Sliding half of a small wooden vise on a toy workbench.

- Datum: the spindle's axis and the jaw's back, which closes flat on a fixed jaw of 84 x 43 mm.
- The spindle pushes with an 18 mm shoulder on the jaw's front. Behind the shoulder it is 13.5 mm thick for 9.5 mm, then carries a glued collar, 20 mm across and 6 mm thick, which must pull the jaw open.
- Nothing may stand out from the back except two 8 mm guide rods, 29 mm left and right of the axis. They are 62 mm long, must reach 50 mm behind the jaw and are fixed in it.
- The spindle turns; the jaw does not. Travel 25 mm.
- Grip about 90 N.
- Nearest neighbour at the side: a bolt head 60 mm from the axis.
- Needed: 20,000 a year.

The collar decides the section. It has to pull from behind yet stay below the back face, so I sink it in a recess 21 mm across and 7 mm deep. In a 16 mm jaw that leaves a 9 mm web between shoulder and collar, which are 9.5 mm apart: half a millimetre of end play, so the spindle turns freely. The collar then lies 0.5 mm below the back.

The bore is 14 mm for the 13.5 mm journal. The shoulder still bears on a ring from 14 to 18 mm, about 100 mm², so 90 N presses with 0.9 MPa.

The guides are glued in 8 mm holes 12 mm deep, which gives the 50 mm reach and keeps 4 mm of closed face in front.

I match the other jaw's 84 x 43 mm so that the faces meet edge to edge. The piece is routed from planed beech, grain lengthwise, with 3 mm corners and 1 mm rims, and varnished.

The part in CadQuery (millimetres):

```python
"""Moving jaw."""

import cadquery as cq

EASE = 1
PLAY = 0.5  # running fits in wood
JAW_L, JAW_H, JAW_T, JAW_R = 84, 43, 16, 3
COLLAR_D, COLLAR_T = 20, 6  # sunk in the back of the moving jaw, it draws the jaw open
RECESS_D, RECESS_H = COLLAR_D + 2 * PLAY, COLLAR_T + 2 * PLAY
JOURNAL_D = 13.5
GUIDE_D, GUIDE_X, GUIDE_IN = 8, 29, 12
GUIDES = [(-GUIDE_X, 0), (GUIDE_X, 0)]


def board(length, width, thickness, corner):
    return (
        cq.Workplane("XY")
        .box(length, width, thickness, centered=(True, True, False))
        .edges("|Z")
        .fillet(corner)
        .faces("<Z or >Z")
        .edges()
        .fillet(EASE)
    )


result = (
    board(JAW_L, JAW_H, JAW_T, JAW_R)
    .faces("<Z")
    .workplane(origin=(0, 0, 0))
    .hole(JOURNAL_D + PLAY)
    .faces("<Z")
    .workplane(origin=(0, 0, 0))
    .hole(RECESS_D, RECESS_H)  # room for the collar
    .faces("<Z")
    .workplane(origin=(0, 0, 0))
    .pushPoints(GUIDES)
    .hole(GUIDE_D, GUIDE_IN)
)
```
